This frame holds lens and display in front of a pocket device's circuit board and passes a 50 N thumb push on to it. Dimensions are in mm from the centre of the board's front face, z to the user: the display, 33.7 x 31.5 x 2, is centred at x 1.1 with its front at z 2.65, foam behind it and a 6.5 wide flex leaving to the right; the polycarbonate lens, 34.4 square with 2 corners, spans z 3.75 to 5.25 on 0.1 tape and sags 0.6 under the thumb. The board has 1.6 peg holes at (-20.1, 13.5) and (20.1, -13.5), and 1.7 x 6 screws come through it from behind at (-23, ±13.5) and (23, -13.5), with 3.6 of thread left over; four key legs, 2 wide and from z 0.1 to 1.9, end 20.2 from the centre and need steadying, at x -10.2, 0 and 10.2 above and y 3.3 on the left. Yearly need: 30,000.

Lens and display go in from opposite sides, so a ledge between them does most of the work. It is 1 mm thick and 3 mm wide under the lens; with the tape it keeps the lens 1.1 mm off the display, more than the 0.6 mm sag.

Black ABS, injection moulded, suits the two open sides: one mould half forms the lens's seat, the other the display's pocket, and no slides are needed. Both seats have 0.15 mm a side. A notch on the right lets the flex out.

The rim stands 0.3 mm clear of the board and bears on it through four small feet at (±15, ±17.2) and three screw bosses, not across its middle. The bosses, 3.5 mm across and 4.6 mm high with 1.35 mm pilots, take the screws' 3.6 mm of thread. Two 1.4 mm pegs locate the frame. Pairs of guides, 2.2 mm apart, reach out to 21.8 mm from the centre and hold each key leg with 0.1 mm a side.

The model, in CadQuery:

```python
"""Screen frame."""

import math
import cadquery as cq

FRONT = 21.5  # from the seam between the device's two shells to its front face
RIB = 1.1
RIB_DRAFT = 0.5
LEAD_IN = 0.3  # on lips, pockets, pegs and pilot holes
RECESS = 2.5
SEAT = FRONT - RECESS
KEY_PITCH = 10.2
SIDE_KEY_Y = 3.3
STEM_T = 2
STEM_GAP = 0.1
GUIDE_END, GUIDE_H, GUIDE_LEAD_IN = 21.8, 2.6, 0.5  # the guides stand out from the screen frame
BEZEL_OPEN, BEZEL_R, BEZEL_T = 28.4, 0.5, 0.2
LENS, LENS_T, LENS_R, TAPE_T = 34.4, 1.5, 2, 0.1
SHELF_T, SEAT_GAP = 1, 0.05  # the ledge between lens and display; from the bezel to the shell
LCD_W, LCD_LEDGE, LCD_GLASS_T, LCD_LIGHT_T = 31.5, 2.2, 0.9, 1.1
POCKET_GAP, FRAME_WALL, FRAME_R = 0.15, 1.2, 2.6
FRAME_LIFT, FRAME_FOOT = 0.3, (4, 1.8)  # the frame bears on the board only at its feet and screw bosses
FRAME_FEET = [(sx * 15, sy * 17.2) for sx in (-1, 1) for sy in (-1, 1)]
FRAME_BOSS_H = 4.6
CUSHION_SET = 0.65
FRAME_W = LENS + 2 * (POCKET_GAP + RIB)
FRAME_RIGHT = LCD_W / 2 + LCD_LEDGE + POCKET_GAP + FRAME_WALL
LENS_FACE = SEAT - SEAT_GAP - BEZEL_T
SHELF = LENS_FACE - LENS_T - TAPE_T
LCD_FACE = SHELF - SHELF_T
LCD_BACK = LCD_FACE - LCD_GLASS_T - LCD_LIGHT_T
FLEX_NOTCH_W = 7.5
BOARD_FACE = LCD_BACK - CUSHION_SET
FRAME_PEGS = [(-20.1, 13.5), (20.1, -13.5)]
PEG = 1.4
PEG_H = 1.8
SMALL_BOSS = 3.5
SMALL_PILOT = 1.35
TRAY_SCREW_X = 23
TRAY_SCREW_Y = 13.5
TRAY_SCREWS = [(sx * TRAY_SCREW_X, sy * TRAY_SCREW_Y) for sx, sy in ((-1, 1), (-1, -1), (1, -1))]  # the USB socket has the fourth corner


def slope(degrees):
    return math.tan(math.radians(degrees))


def rounded(width, height, radius):
    return cq.Sketch().rect(width, height).vertices().fillet(radius)


def screen_pocket():
    """Room for display and flex behind the frame's ledge."""
    depth = LCD_FACE - BOARD_FACE - FRAME_LIFT
    gap = POCKET_GAP + LEAD_IN
    origin = (LCD_LEDGE / 2, 0, FRAME_LIFT)
    pocket = (
        cq.Workplane("XY", origin=origin)
        .placeSketch(rounded(LCD_W + LCD_LEDGE + 2 * POCKET_GAP, LCD_W + 2 * POCKET_GAP, 2 * POCKET_GAP))
        .extrude(depth, taper=RIB_DRAFT)
    )
    lead_in = (
        cq.Workplane("XY", origin=origin)
        .placeSketch(rounded(LCD_W + LCD_LEDGE + 2 * gap, LCD_W + 2 * gap, POCKET_GAP + gap))
        .extrude(2 * LEAD_IN, taper=35)
    )
    notch = cq.Workplane("XY", origin=(FRAME_RIGHT, 0, FRAME_LIFT)).box(
        4 * FRAME_WALL, FLEX_NOTCH_W, depth - 0.4, centered=(True, True, False)
    )
    return pocket.union(lead_in).union(notch)


def make_screen_frame():
    """Its feet stand on the main board, z = 0. The lens lies on its ledge from the front, the display under it from behind."""
    top, shelf = LENS_FACE - BOARD_FACE, SHELF - BOARD_FACE
    guide_in = STEM_T / 2 + STEM_GAP
    frame = (
        cq.Workplane("XY", origin=((FRAME_RIGHT - FRAME_W / 2) / 2, 0, FRAME_LIFT))
        .placeSketch(rounded(FRAME_RIGHT + FRAME_W / 2, FRAME_W, FRAME_R))
        .extrude(top - FRAME_LIFT, taper=RIB_DRAFT)
    )

    # ribbed ears with the bosses of the screws that come through the board
    for width, height in ((SMALL_BOSS - 0.5, FRAME_WALL), (RIB, FRAME_BOSS_H - 1)):
        for x, y in TRAY_SCREWS:
            inner = FRAME_RIGHT - 2 * LEAD_IN if x > 0 else 2 * LEAD_IN - FRAME_W / 2
            ear = cq.Workplane("XY").center((x + inner) / 2, y).rect(abs(x - inner), width).extrude(height)
            frame = frame.union(ear)
    screws = cq.Workplane("XY").pushPoints(TRAY_SCREWS)
    frame = frame.union(screws.circle(SMALL_BOSS / 2).extrude(FRAME_BOSS_H, taper=RIB_DRAFT))

    # cored holes for thread-forming screws, SMALL_PILOT across at their middle, each with a lead-in
    pilots = (
        cq.Workplane("XY")
        .pushPoints(TRAY_SCREWS)
        .circle(SMALL_PILOT / 2 + FRAME_BOSS_H / 2 * slope(RIB_DRAFT))
        .extrude(FRAME_BOSS_H, taper=RIB_DRAFT)
    )
    lead_ins = (
        cq.Workplane("XY")
        .pushPoints(TRAY_SCREWS)
        .circle(SMALL_PILOT / 2 + LEAD_IN)
        .extrude(2 * LEAD_IN, taper=45)
    )
    frame = frame.cut(pilots).cut(lead_ins)

    # locating pegs for the main board's holes, each with a lead-in
    pegs = (
        cq.Workplane("XY")
        .pushPoints(FRAME_PEGS)
        .circle(PEG / 2 + PEG_H * slope(RIB_DRAFT))
        .extrude(-PEG_H, taper=RIB_DRAFT)
    )
    frame = frame.union(pegs).faces("<Z").edges().chamfer(LEAD_IN)

    feet = cq.Workplane("XY").pushPoints(FRAME_FEET).rect(*FRAME_FOOT).extrude(FRAME_LIFT)
    frame = frame.union(feet)

    # two guides for the leg of each key
    guide = [
        (guide_in, FRAME_LIFT),
        (guide_in, GUIDE_H - GUIDE_LEAD_IN),
        (guide_in + GUIDE_LEAD_IN, GUIDE_H),
        (guide_in + RIB, GUIDE_H),
        (guide_in + RIB, FRAME_LIFT),
    ]
    keys = [("XZ", (x, GUIDE_END, 0)) for x in (-KEY_PITCH, 0, KEY_PITCH)] + [("YZ", (-GUIDE_END, SIDE_KEY_Y, 0))]
    for plane, origin in keys:
        guides = (
            cq.Workplane(plane, origin=origin)
            .polyline(guide)
            .close()
            .polyline([(-x, z) for x, z in guide])
            .close()
            .extrude(GUIDE_END - (FRAME_W / 2 - RIB))
        )
        frame = frame.union(guides)

    frame = frame.cut(screen_pocket())

    lens_pocket = (
        cq.Workplane("XY", origin=(0, 0, top))
        .placeSketch(rounded(LENS + 2 * POCKET_GAP, LENS + 2 * POCKET_GAP, LENS_R + POCKET_GAP))
        .extrude(-(top - shelf), taper=RIB_DRAFT)
    )
    rim = LENS / 2 + POCKET_GAP + LEAD_IN
    frame = (
        frame.cut(lens_pocket)
        .faces(">Z")
        .edges(cq.selectors.BoxSelector((-rim, -rim, top - 0.1), (rim, rim, top + 0.1), boundingbox=True))
        .chamfer(LEAD_IN)
    )

    opening = (
        cq.Workplane("XY", origin=(0, 0, shelf))
        .placeSketch(rounded(BEZEL_OPEN, BEZEL_OPEN, BEZEL_R))
        .extrude(-SHELF_T)
    )
    return frame.cut(opening)


result = make_screen_frame()
```
